- Leads cooling air from slots in a cabinet's floor up through a heat sink on a chamber's side; one on the left, one on the right.
- Datum: cabinet floor, the chamber's middle plane (distances outward from it), and the middle of the bracket's length.
- Bracket under the chamber: 170 long, 88 high; its end faces reach 152 outward and have M4 threads 144 outward, at heights 30 and 70.
- Floor slots: from 99 to 151 outward, 159 along the length.
- Heat sink: 166 long; base face 110.5 outward, fin tips 155.5; fins from height 100 to 175.
- Cabinet side: 169 outward at its nearest.
- Two cable anchors on M4 studs sit on the rear end, 139 outward, at heights 100 and 160.
- Air: 33 m³/h at a few pascals. No other load than cables.
- 300 a year.

The bracket and the chamber already form the inner side of the air's way, so the duct only needs a back and two legs. It is a channel of 1 mm 5052, cut and folded twice, open at top and bottom.

The legs lap over the bracket's ends, 170 apart inside, and are screwed there. They are 45 deep, which brings their edges to 112.5 outward, 2 mm clear of the heat sink's base. The back stands 1 mm off the fin tips: a wider gap would let air pass beside the fins instead of between them. At 175 high the duct ends level with the fins.

Screw holes of 4.5 and stud holes of 4 go through both legs. The anchors use only the rear one, but this way the same duct fits left and right.

The model, in CadQuery:

```python
"""Air duct. It laps over the bracket's ends, and leads the air from the base's slots through the fins. Its inner face lies on z = 0, its foot on y = 0."""

import cadquery as cq

CLEARANCE = {2.5: 2.9, 3: 3.4, 4: 4.5, 5: 5.5, 6: 6.6}
SHEET = 1.5  # every bend has an inside radius of one thickness
FOOT_H = 12
BASE_TOP = FOOT_H + SHEET
STUD_HOLE = 4
AXIS_Z = 158
ROOM_W = 190
ROOM_H = 89
WALL = 12
BODY_W = ROOM_W + 2 * WALL
FLOOR_Z = AXIS_Z - ROOM_H / 2
BRACKET_L = 170
COOLER_T = 4
COOLER_SUNK = 0.5
FIN_H = 45
FIN_L = 75
COOLER_X = BODY_W / 2 - COOLER_SUNK
AIR_DUCT_T, AIR_DUCT_LEG, AIR_DUCT_PLAY, AIR_DUCT_SCREW_X, AIR_DUCT_SCREW_Z = 1, 45, 1, 144, (30, 70)
AIR_DUCT_X, AIR_DUCT_H = COOLER_X + COOLER_T + FIN_H + AIR_DUCT_PLAY, FLOOR_Z + FIN_L - BASE_TOP
CLIP_REACH = 11
DROP_X, DROP_Z = 128, (160, 100)  # where the cables lie on the rear leg's anchors, outward from the chamber's middle plane and up from the cabinet's floor; the anchors' studs stand CLIP_REACH further out


t, outside = AIR_DUCT_T, BRACKET_L / 2 + AIR_DUCT_T

channel = (
    cq.Workplane("XY", origin=(0, 0, t - AIR_DUCT_LEG))
    .box(BRACKET_L, AIR_DUCT_H, AIR_DUCT_LEG - t, centered=(True, False, False))
    .edges("|Y and >Z")
    .fillet(t)
)
screw_holes = (
    cq.Workplane("YZ", origin=(0, 0, AIR_DUCT_SCREW_X - AIR_DUCT_X))
    .pushPoints([(y, 0) for y in AIR_DUCT_SCREW_Z])
    .circle(CLEARANCE[4] / 2)
    .extrude(outside, both=True)
)
# the anchors' studs: in both legs, so that one duct serves either side
stud_holes = (
    cq.Workplane("YZ", origin=(0, 0, DROP_X + CLIP_REACH - AIR_DUCT_X))
    .pushPoints([(y, 0) for y in DROP_Z])
    .circle(STUD_HOLE / 2)
    .extrude(outside, both=True)
)

duct = (
    cq.Workplane("XY", origin=(0, 0, t - AIR_DUCT_LEG))
    .box(2 * outside, AIR_DUCT_H, AIR_DUCT_LEG, centered=(True, False, False))
    .edges("|Y and >Z")
    .fillet(2 * t)
    .cut(channel)
    .cut(screw_holes)
    .cut(stud_holes)
)

result = duct
```
